- Holds and seals one bearing of a sewer camera's pan axis in the fork's side. Two per camera, 300 a year.
- Datum: the fork side's inner face; depths outward from it.
- Seat in the fork: 32 mm H7, 5.5 mm deep, with a narrow shoulder at its end; to be sealed by an O-ring 29 × 1.5.
- Bearing: 10 × 15 × 3, from 2.5 to 5.5 mm deep. Its inner ring is pressed on the shaft, which uses up its internal clearance, so the outer ring can't be pressed too.
- Shaft: 10 mm, turning; to be sealed by an O-ring 9.5 × 1.5 on the camera's side of the bearing. Its 12 mm collar stands in the thrust washer's bore and ends 0.1 mm short of the datum.
- A 0.5 mm thrust washer, 12.2 × 24, runs against the inner face and needs 0.1 mm of end play.
- 1 bar of pressure; sewage on the camera's side.

Two seals and a bearing have to fit in 5.5 mm, the shaft's seal ahead of the bearing and the fork's seal round it, and all must be concentric. That is a ring turned from aluminium 6061 bar.

The bearing's seat is 15.02 mm, 0.02 mm over the ring, so the bearing is bonded in without being squeezed. Behind it a 13.4 mm step, 0.3 mm deep, keeps the inner ring off the metal. A lip of 10.2 mm bore and 0.6 mm thickness then separates bearing and shaft seal.

The seal's room is 12.5 mm in diameter and open toward the camera. The shaft's 12 mm collar closes it there; the thrust washer, with its 12.2 mm bore, covers only the rim. On the 10 mm shaft it squeezes the cord from 1.5 to 1.25 mm, light enough to turn.

Outside, a groove 2 mm wide and 1.18 deep squeezes the fork's O-ring by a fifth. The inner face stands back 0.1 mm: the end play.

CAD program (CadQuery, mm):

```python
"""Trunnion bush."""

import cadquery as cq

LEAD = 0.3  # lead-in of seats and shaft ends
SLIP = 0.04
RING_GROOVE = (2, 1.18)
BUSH_D = 32
BUSH_T = 5.5
PAN_BEARING = (10, 15, 3)
BUSH_RING_AT = 3.2
PAN_END_PLAY = 0.1
PAN_BEARING_GLUE = 0.02  # play of its outer ring, which is bonded: the thin bearing has clearance for one press fit only


def section(*corners):
    """Half section of a turned piece, as (diameter, z)."""
    return cq.Workplane("XZ").polyline([(d / 2, z) for d, z in corners]).close()


def outer_groove(d, z, width, deep):
    return section((d - 2 * deep, z - width / 2), (d + 1, z - width / 2), (d + 1, z + width / 2), (d - 2 * deep, z + width / 2)).revolve(360, (0, 0, 0), (0, 1, 0))


seat, shaft, bore = BUSH_T - PAN_BEARING[2], PAN_BEARING[0], PAN_BEARING[1] + PAN_BEARING_GLUE
bush = (
    section((shaft + 2.5, PAN_END_PLAY), (BUSH_D - SLIP, PAN_END_PLAY), (BUSH_D - SLIP, BUSH_T), (bore, BUSH_T), (bore, seat), (13.4, seat), (13.4, seat - 0.3),
            (shaft + 0.2, seat - 0.3), (shaft + 0.2, 1.6), (shaft + 2.5, 1.6))
    .revolve(360, (0, 0, 0), (0, 1, 0))
    .faces(">Z").edges("%CIRCLE").chamfer(LEAD)
    .cut(outer_groove(BUSH_D - SLIP, BUSH_RING_AT, *RING_GROOVE))
)

result = bush
```
